- Job: ties the feet of two suspension towers back to the floor of a steel battery bay, so that braking doesn't swing them.
- Datum: the bay's end wall (x = 0, outward positive), the vehicle's middle (y = 0) and the underside of the bay's floor (z = 0).
- Tower feet: undersides at z 26, M6 threads at x 119 and 137, y ±38.
- The towers are slid in from the end after the frame is finished, with 2 mm to spare below them; shims of 1 to 3 mm then fill the gap.
- The welded frame scatters by up to 1.5 mm in plan.
- Load: 600 N of braking at the floor, levered up to 1.14 kN along x at the feet, both ways.
- Outdoors, with road splash. 600 a year.

A straight strip can't do it: the feet stand 26 mm above the floor's underside, and 2 mm of that is for shims. So the brace is a 4 mm strip of S355 with a joggle of 24 mm, laser-cut and folded twice at an inside radius of 8 mm. It laps 20 mm under the bay's floor, where it is welded.

The offset makes the pull bend the strip. With one end taken as hinged, the worst place is beside the 46 × 50 mm window in the slope, where its corners begin to round and two bands of 24 mm remain. There 1.14 kN × 17 mm = 19.4 N·m over 128 mm³ gives about 150 MPa, under half the yield strength.

The strip is 96 mm wide, which leaves 5.5 mm of metal outside the screw holes. These are 9 mm for M6 screws, so each takes 1.5 mm of scatter in any direction.

The model, in FreeCAD:

```python
"""Axle brace. Drawn at the rear: it laps the bay's floor, and rises to the feet of the towers.
Here x counts from the vehicle's middle and z from the ground, so the brief's datum lies at x = 119, z = 118."""

import math
import FreeCAD as App
import Part
from FreeCAD import Vector

WHEELBASE = 494
ENDS = (-1, 1)
BRACE_W, BRACE_T, BRACE_R, BRACE_LAP, BRACE_TIP, BRACE_WINDOW = 96, 4, 8, 20, 19, (46, 50)  # ties the towers' feet back to the bay's floor
BRACE_SCREW_X = 9
BRACE_HOLE = 9
SHIM = (36, 14, 2)  # each axle slides in with this much to spare; shims of 1, 2 or 3 then fill the gap under its towers
BAY_X = 119
BAY_Z = 118
PIVOT_Y = 38
POST_X = 44
TOWER_Z = 144

BRACE_Z = TOWER_Z - SHIM[2] - BRACE_T

low, high = BAY_Z - BRACE_T / 2, BRACE_Z + BRACE_T / 2
path = [
    Vector(BAY_X - BRACE_LAP, 0, low),
    Vector(BAY_X + BRACE_T, 0, low),
    Vector(WHEELBASE / 2 - POST_X - BRACE_T, 0, high),
    Vector(WHEELBASE / 2 + BRACE_TIP, 0, high),
]
slope = path[2] - path[1]
angle = math.atan2(slope.z, slope.x)

# A band of thickness BRACE_T along the centre line, mitred at its two bends
square = Vector(0, 0, BRACE_T / 2)
mitre = Vector(-BRACE_T / 2 * math.tan(angle / 2), 0, BRACE_T / 2)
mitres = [square, mitre, mitre, square]
upper = [p + m for p, m in zip(path, mitres)]
lower = [p - m for p, m in zip(path, mitres)]
profile = Part.Face(Part.makePolygon(upper + lower[::-1] + upper[:1]))
brace = profile.translated(Vector(0, -BRACE_W / 2, 0)).extrude(Vector(0, BRACE_W, 0))

# BRACE_R is the inside radius of the bends
for radius, corners in (
    (BRACE_R, (upper[1], lower[2])),
    (BRACE_R + BRACE_T, (lower[1], upper[2])),
):
    edges = [e for e in brace.Edges if any(e.CenterOfMass.distanceToPoint(c) < 0.01 for c in corners)]
    brace = brace.makeFillet(radius, edges)

# Window through the slope
length, width = BRACE_WINDOW
window = Part.makeBox(length, width, 2 * BRACE_T, Vector(-length / 2, -width / 2, -BRACE_T))
window = window.makeFillet(10, [e for e in window.Edges if abs(e.Length - 2 * BRACE_T) < 0.01])
window.Placement = App.Placement(
    (path[1] + path[2]) * 0.5,
    App.Rotation(Vector(0, 1, 0), -math.degrees(angle)),
)

# Screw holes under the tower's feet
holes = [
    Part.makeCylinder(BRACE_HOLE / 2, BRACE_T, Vector(WHEELBASE / 2 + i * BRACE_SCREW_X, j * PIVOT_Y, BRACE_Z))
    for i in ENDS
    for j in ENDS
]

result = brace.cut([window] + holes)
Part.show(result)
```
